An underwater vehicle has four sealed motor housings. This part is the pressure tube of each. Datum: end A.
- Each end takes a screwed plug: M70 × 1 thread in the first 6 mm, then a 2 mm O-ring sealing on a 68 mm bore, 9 to 12 mm deep. Plugs reach 13 mm in; their heads are 73 mm across.
- Inside stands a 50 mm motor, whose back is up to 135 mm from the end it is mounted at. Its plug and lead need 50 mm more. The lead may have to run past the motor.
- The lead enters 24 mm from A, through a rubber sleeve for a 10 mm hole. It comes inside one of the support tubes, whose weld round the hole keeps the sea out.
- Support tubes up to 19 mm across are welded on, square to the axis, 24 mm and on some 159 mm from A.
- 1 MPa outside, sea water, knocks. One in four also carries a 785 N tow load.
- 480 a year.

The contents set the length: 135 mm to the motor's back, 50 mm for plug and lead, and 13 mm for the far plug make 198 mm. I make it 203.

I turn it from stainless 316 tube, which takes the welds, sea water and knocks. The body is 72 mm across with a 67.6 mm bore. That 2.2 mm wall carries 1 × 72/(2 × 2.2) = 16 MPa, and leaves 8.8 mm beside the motor for the lead.

Both ends have the same thread, relief and seal seat. The wall is thinnest at the thread relief, 0.85 mm, where the stress is still only 42 MPa. Over the threads the outside grows to 73 mm, flush with the plug heads.

A 19 mm support tube starts 14.5 mm from the end, and the seal's seat runs to 14 mm. Welding would pull it out of round. So the bore starts 0.4 mm under size, and the 68 mm seats are cut after welding.

The model, in build123d:

```python
"""Thruster barrel."""

import math
from build123d import *

BARREL_D, BARREL_WAIST, BARREL_BORE, BARREL_L, BARREL_HOLE = 73, 72, 68, 203, 24
PLUG_L = 13  # every screwed plug: relief, fine thread, O-ring
RAW = 0.4  # by which a raw bore is under the seal's seat that is cut in it; where a weld lies near, the seat is cut after welding
X = Vector(1, 0, 0)
Z = Vector(0, 0, 1)
DOWN = (Align.CENTER, Align.CENTER, Align.MAX)


def sin(a):
    return math.sin(math.radians(a))


def cos(a):
    return math.cos(math.radians(a))


def tan(a):
    return math.tan(math.radians(a))


def at(origin, z=Z, x=None):
    """A place by its origin, its z axis and, roughly, its x axis."""
    z = Vector(z).normalized()
    x = Vector(x) if x is not None else X if abs(z.X) < 0.9 else Z
    return Location(Plane(Vector(origin), x_dir=x - z * x.dot(z), z_dir=z))


def radial(angle, d, z):
    """On the outside of a round of diameter d, looking outward."""
    return at((d / 2 * cos(angle), d / 2 * sin(angle), z), (cos(angle), sin(angle), 0), Z)


def outline(points, plane=Plane.XY):
    """A face through (a, b) corners. A third value chamfers the corner, or rounds it if negative; a lone number makes the next side an arc, anticlockwise if positive."""
    corners = [p for p in points if isinstance(p, tuple)]
    bows = {sum(isinstance(q, tuple) for q in points[:k]) - 1: p for k, p in enumerate(points) if not isinstance(p, tuple)}
    flat, ends, edges = [Vector(p[0], p[1]) for p in corners], [], []
    for k, (p, corner) in enumerate(zip(flat, corners)):
        size = corner[2] if len(corner) > 2 else 0
        back, on = (flat[k - 1] - p).normalized(), (flat[(k + 1) % len(flat)] - p).normalized()
        half = back.get_angle(on) / 2
        cut = size if size >= 0 else -size / tan(half)
        ends.append((p + back * cut, p + on * cut))
        if size:
            edges.append(Edge.make_line(*ends[-1]) if size > 0 else Edge.make_three_point_arc(ends[-1][0], p - (back + on).normalized() * size * (1 / sin(half) - 1), ends[-1][1]))
    for k in range(len(flat)):
        a, b, r = ends[k][1], ends[(k + 1) % len(flat)][0], bows.get(k)
        if r:
            rise = math.copysign(abs(r) - math.sqrt(max(r * r - (b - a).length ** 2 / 4, 0)), r)
            edges.append(Edge.make_three_point_arc(a, (a + b) / 2 + (b - a).normalized().cross(Z) * rise, b))
        elif (b - a).length > 1e-6:
            edges.append(Edge.make_line(a, b))
    return plane * Face(Wire(edges))


def half_section(*points):
    """The section of a turned piece, from (diameter, z) corners."""
    return outline([(p[0] / 2, *p[1:]) if isinstance(p, tuple) else p for p in points], Plane.XZ)


def mouth(bore, z, step):
    """Corners of the seat of a screwed plug, from the end face at z inward."""
    return [(d, z + step * s) for d, s in [(bore + 2, 0), (bore + 2, 6), (bore + 2.3, 6), (bore + 2.3, 7.5), (bore + 0.9, 7.5), (bore, 8.2)]]


def tube_mouth(bore, z, step):
    """The same in a tube, whose bore stays raw beyond the seal."""
    return mouth(bore, z, step) + [(bore, z + step * (PLUG_L + 1)), (bore - RAW, z + step * (PLUG_L + 1.2))]


def drilled(places, d, depth):
    with Locations(*places):
        Cylinder(d / 2, depth, align=DOWN, mode=Mode.SUBTRACT)


rims = [(BARREL_D, 0, 0.3), (BARREL_D, 5), (BARREL_WAIST, 7), (BARREL_WAIST, BARREL_L - 7), (BARREL_D, BARREL_L - 5), (BARREL_D, BARREL_L, 0.3)]
with BuildPart() as piece:
    revolve(half_section(*rims, *tube_mouth(BARREL_BORE, BARREL_L, -1), *tube_mouth(BARREL_BORE, 0, 1)[::-1]), Axis.Z)
    drilled([radial(0, BARREL_D, BARREL_HOLE)], 10, 8)

result = piece.part
```
